A drone's motor hangs in a cup on three hollow struts across a duct. This part is the lower half of that mount. Datum: rotor axis, z up, mm.

- Upper half: the joint follows the struts' axes, from z = 18.5 at radius 157.5, rising 7 degrees inward to z = 34.2 at the cup. There the cup's outer radius is 29. Struts at 0, 120 and 240 degrees are 15 thick, with bores from 10.4 at the cup to 12.8 at the duct.
- Motor: turning bell, diameter 50, z = 14 to 29.
- Duct wall: radius 157.5; the strut ends are held against it.
- Propeller: below z = 4.
- The motor's three leads, already soldered on, must be laid in one strut.
- Load: 25 N thrust, shared by three struts.
- Rain and sea water get in and must run out.
- 8,000 a year.

Because the leads come soldered to the motor, the struts must be open when it is fitted. The cover therefore brings three half-tubes and the lower rim of the cup, and shuts them afterwards. Half-tubes also draw straight out of a mould, where closed ones would need long thin cores.

PBT with 30% glass is stiff and takes up little water. A closed strut carries 8.3 N; as a cantilever 120 mm long with a section modulus of 166 mm³ it sees 6 MPa, so stiffness counts more than strength.

The cup's wall ends at z = 20 and leaves the bell's lower end in the air stream. It stays about 1.7 mm clear of the bell. At the duct each strut widens to 18 mm for more bond area, with a 0.3 mm gap for adhesive. The struts fall toward the duct, so a 2.5 mm hole at radius 151.5 drains each one.

The model, in CadQuery:

```python
"""Carrier cover."""

import math
import cadquery as cq

BORE_R = 157.5
DRAFT = math.tan(math.radians(0.6))
LEDGE_Z, LEDGE_T = 30, 2.5
CUP_R, CUP_WALL, CUP_TOP, CUP_WAIST, CUP_LOW = 29, 2.2, 45, 25, 20
MOTOR_Z = 38
STRUT_D, STRUT_Z, STRUT_SLOPE, FOOT_D = 15, 18.5, 7, 18
STRUT_BORE = (10.4, 12.8)  # at the cup and at the foot
STRUT_ANGLES = (0, 120, 240)
FOOT_PLAY, STRUT_DRAIN = 0.3, (151.5, 2.5)  # bond gap at each foot; place and bore of the hole that drains the strut

STRUT_ROOT = (CUP_R - BORE_R) / math.cos(math.radians(STRUT_SLOPE))


def turned(*points):
    """A profile of (radius, height) points, turned about Z."""
    return cq.Workplane("XZ").polyline(points).close().revolve(360, (0, 0), (0, 1))


def rod(d, z0, z1, d1=None):
    """A cylinder or cone on the Z axis: d at z0, d1 at z1."""
    return turned((0, z0), (d / 2, z0), ((d1 or d) / 2, z1), (0, z1))


def on_strut(body, angle):
    """Lay a body on a strut's axis: z runs outward, from the duct's bore."""
    return (
        body.rotate((0, 0, 0), (0, 1, 0), 90 + STRUT_SLOPE)
        .translate((BORE_R, 0, STRUT_Z))
        .rotate((0, 0, 0), (0, 0, 1), angle)
    )


def strut_z(radius):
    return STRUT_Z + (BORE_R - radius) * math.tan(math.radians(STRUT_SLOPE))


def under_struts(lift=0, reach=2 * BORE_R):
    """All that lies under the cone through the struts' axes, which is level across the cup."""
    top = strut_z(CUP_R + 0.5) + lift
    return turned(
        (0, -60), (reach, -60), (reach, strut_z(reach) + lift), (CUP_R + 0.5, top), (0, top)
    ).rotate((0, 0, 0), (0, 0, 1), 60)


# Moulded as two halves and bonded along the struts' sides
root, under, inside, r = STRUT_ROOT, LEDGE_Z - LEDGE_T, CUP_R - CUP_WALL, STRUT_D / 2
strut = turned(
    (0, root - 4), (r + 1.3, root - 4), (r + 1.3, root - 1.5), (r + 0.4, root + 1), (r, root + 4),
    (r, -9), (r + 0.4, -5), (FOOT_D / 2, -2), (FOOT_D / 2, 3), (0, 3),
)
bore = rod(STRUT_BORE[0], root - 4, 2, STRUT_BORE[1])

cover = turned(
    (0, CUP_LOW), (CUP_R - 1.1, CUP_LOW), (CUP_R - 0.15, CUP_WAIST),
    (CUP_R, strut_z(CUP_R + 2)), (CUP_R - 0.15, CUP_TOP), (0, CUP_TOP),
)
for angle in STRUT_ANGLES:
    cover = cover.union(on_strut(strut, angle))

# The feet lie against the duct's bore
cover = cover.cut(
    turned((BORE_R - FOOT_PLAY, 0), (170, 0), (170, under), (BORE_R - FOOT_PLAY - under * DRAFT, under))
)
cover = cover.cut(rod(2 * inside, CUP_LOW - 1, MOTOR_Z, 2 * inside - 0.5))
for angle in STRUT_ANGLES:
    cover = cover.cut(on_strut(bore, angle))

cover = cover.intersect(under_struts(-0.05))

drains = (
    cq.Workplane("XY", origin=(0, 0, STRUT_Z))
    .polarArray(STRUT_DRAIN[0], 0, 360, len(STRUT_ANGLES))
    .circle(STRUT_DRAIN[1] / 2)
    .extrude(-FOOT_D)
)
result = cover.cut(drains)
```
